A hand-tightened wing nut has to clamp a swinging plate that lies far below it. Your part bridges that distance.

Measured from the plate's top, a fixed post of 9.95 mm diameter rises to 68 mm. There it steps down to an M6 thread that ends at 87 mm. An M6 washer (12 mm across, 1.6 mm thick) and a wing nut 7.8 mm high go on the thread. All of the nut's force, up to 1,250 N, must arrive at the plate, and none at the post's step.

Used label liner, a silicone-coated paper strip, slides round the outside of your part between 6 and 60 mm height, at up to 20 m/min. It must not snag or pick up rust. The part is lifted off by hand when the plate comes out for service. We build 40 machines a year, with one in each.

The part works as a column and as a fixed guide for the paper. A tube with a closed-in top does both, turned from 14 mm bright stainless 303 bar: the drawn surface is already smooth enough for the liner and does not rust.

It is 74 mm long. Washer and nut then end at 83.4 mm, inside the thread's 87 mm.

From below, a 10.2 mm hole goes 69 mm deep and slips over the post with 0.25 mm to spare. The post's step lies at 68 mm, so 1 mm stays free above it and the nut's force goes past it into the tube. A 6.6 mm hole through the remaining top lets the M6 thread out and leaves a seat for the washer.

The wall is 1.9 mm thick. Its ring of 72 mm² carries 1,250 N at 17 MPa. The outer edges are broken, by 0.3 mm at the foot and 0.5 mm at the top.

CAD program (build123d, mm):

```python
"""Tip sleeve. Carries the wing nut's force down to the tip plate."""

from math import radians, tan
from build123d import *

CLEAR = {3: 3.4, 4: 4.5, 5: 5.5, 6: 6.6, 8: 9.0, 12: 13.5}
DRILL_POINT = 140
TIP_T = 6
TIP_SLEEVE_D = 14
TIP_SLEEVE_BORE = 10.2
TIP_SLEEVE_TOP = 80


def half_section(points):
    """The section of a turned piece through (diameter, z) or (diameter, z, chamfer)."""
    with BuildSketch(Plane.XZ) as sketch:
        Polygon(*[(p[0] / 2, p[1]) for p in points], align=None)
        for d, z, size in (p for p in points if len(p) == 3):
            chamfer(sketch.vertices().sort_by_distance((d / 2, z, 0))[0], size)
    return sketch.sketch


TIP_SHOULDER = TIP_SLEEVE_TOP - 6
TIP_SLEEVE_DEPTH = TIP_SHOULDER - TIP_T + 1

height, cone = TIP_SLEEVE_TOP - TIP_T, (TIP_SLEEVE_BORE - CLEAR[6]) / 2 / tan(radians(DRILL_POINT / 2))
with BuildPart() as sleeve:
    revolve(half_section([(TIP_SLEEVE_BORE, 0), (TIP_SLEEVE_D, 0, 0.3), (TIP_SLEEVE_D, height, 0.5), (CLEAR[6], height),
                          (CLEAR[6], TIP_SLEEVE_DEPTH + cone), (TIP_SLEEVE_BORE, TIP_SLEEVE_DEPTH)]), Axis.Z)

result = sleeve.part
```
